- Lower half of a hollow beam that joins a demolition machine's centre frame to the mount of two outriggers. 200 a year.
- Datum: the beam's axis. Frame end plate and mount plate are parallel and 516 mm apart.
- The upper half is given: 6 mm plate with square edges; outside, 156 mm wide at 100 mm above the axis, widening to 216 mm at the axis, where the halves meet.
- The mount plate reaches 128 mm below the axis. Its lower edge is level over about 160 mm, and rises outward from there at 13°. The beam must end inside that outline.
- Hydraulic hoses lie inside in a loose wave: up to 47 mm to each side, and down to 113 mm below the axis.
- Worst load on the whole beam: 15 kN upward at one foot, 723 mm to the side of the axis and 580 mm out from the frame end.
- Outdoors, among rubble.

The foot's offset makes twist the main load: 15 × 0.723 = 10.8 kN m. The two halves must therefore close into a tube. Its section encloses about 37,900 mm², so 6 mm plate sees 10.8 × 10⁶ / (2 × 37,900 × 6) = 24 MPa. Left open, the same plate would see over 1,000 MPa.

The half is one piece of S355, laser cut and bent twice, with 14 mm inside radii. Its floor is 144 mm wide and lies 120 mm below the axis. That leaves 1 mm under the lowest hose, and at least 8 mm of mount plate outside the beam for a fillet weld.

The flanks lean out to 216 mm. They stop about 3.5 mm short of the axis on the outside, where their inner edges meet those of the upper half. The two sloping edges form a vee that the seam weld fills, so the plate needs no separate bevelling.

Water gets in through the hoses' openings in the two end plates, which are 120 mm wide at the frame and 50 mm at the mount, both on the axis. Without a drain it would stand 114 − 60 = 54 mm deep, about 4 litres, before it ran out at the frame. The half therefore has a 16 mm hole in the middle of its floor, 40 mm from the mount plate, where the hoses lie well above it. Twist puts about 4 × 24 = 96 MPa on the hole's edge, which S355 carries easily.

The model, in CadQuery:

```python
"""Beam bottom. x runs from the frame end to the mount, y across, z up from the ground; the beam's axis lies at y = 0, z = 400."""

import math
import cadquery as cq

FRAME_HALF_LENGTH = 350
MOUNT_X = 930
MOUNT_HALF = 64
BEAM_LENGTH = MOUNT_X - MOUNT_HALF - FRAME_HALF_LENGTH
BEAM_TOP, BEAM_RIDGE, BEAM_BOTTOM, BEAM_T = (78, 500), (108, 400), (72, 280), 6
BEND_R = 14  # inside radius of each bend
DRAIN_D, DRAIN_IN = 16, 40  # the drain lies so far from the mount plate


def turn(point, degrees):
    c, s = math.cos(math.radians(degrees)), math.sin(math.radians(degrees))
    return (point[0] * c - point[1] * s, point[0] * s + point[1] * c)


def reach(origin, point, degrees=0):
    """Where a point lies whose own frame stands at origin and is turned by degrees."""
    return tuple(a + b for a, b in zip(origin, turn(point, degrees)))


def heading(a, b):
    return math.degrees(math.atan2(b[1] - a[1], b[0] - a[0]))


def beam_seam():
    """The inner edges of the beam's halves meet; the weld fills the vee outside."""
    inner = reach(BEAM_RIDGE, (0, BEAM_T), heading(BEAM_RIDGE, BEAM_TOP))
    return reach(inner, (0, -BEAM_T), heading(BEAM_BOTTOM, BEAM_RIDGE))


seam = (beam_seam()[0], beam_seam()[1] - 0.05)
side = heading(BEAM_BOTTOM, seam)
half = [
    BEAM_BOTTOM,
    seam,
    reach(seam, (0, BEAM_T), side),
    reach(BEAM_BOTTOM, (0, BEAM_T / math.cos(math.radians(side / 2))), side / 2),
]

# bent sheet, open at the top
beam = (
    cq.Workplane("YZ")
    .polyline(half + [(-y, z) for y, z in reversed(half)])
    .close()
    .extrude(BEAM_LENGTH)
)
beam = beam.faces("|Z").faces(">Z").edges("|X").fillet(BEND_R)
beam = beam.faces("<Z").edges("|X").fillet(BEND_R + BEAM_T)

drain = (
    cq.Workplane("XY", origin=(BEAM_LENGTH - DRAIN_IN, 0, BEAM_BOTTOM[1] - 1))
    .circle(DRAIN_D / 2)
    .extrude(BEAM_T + 2)
)

result = beam.cut(drain)
```
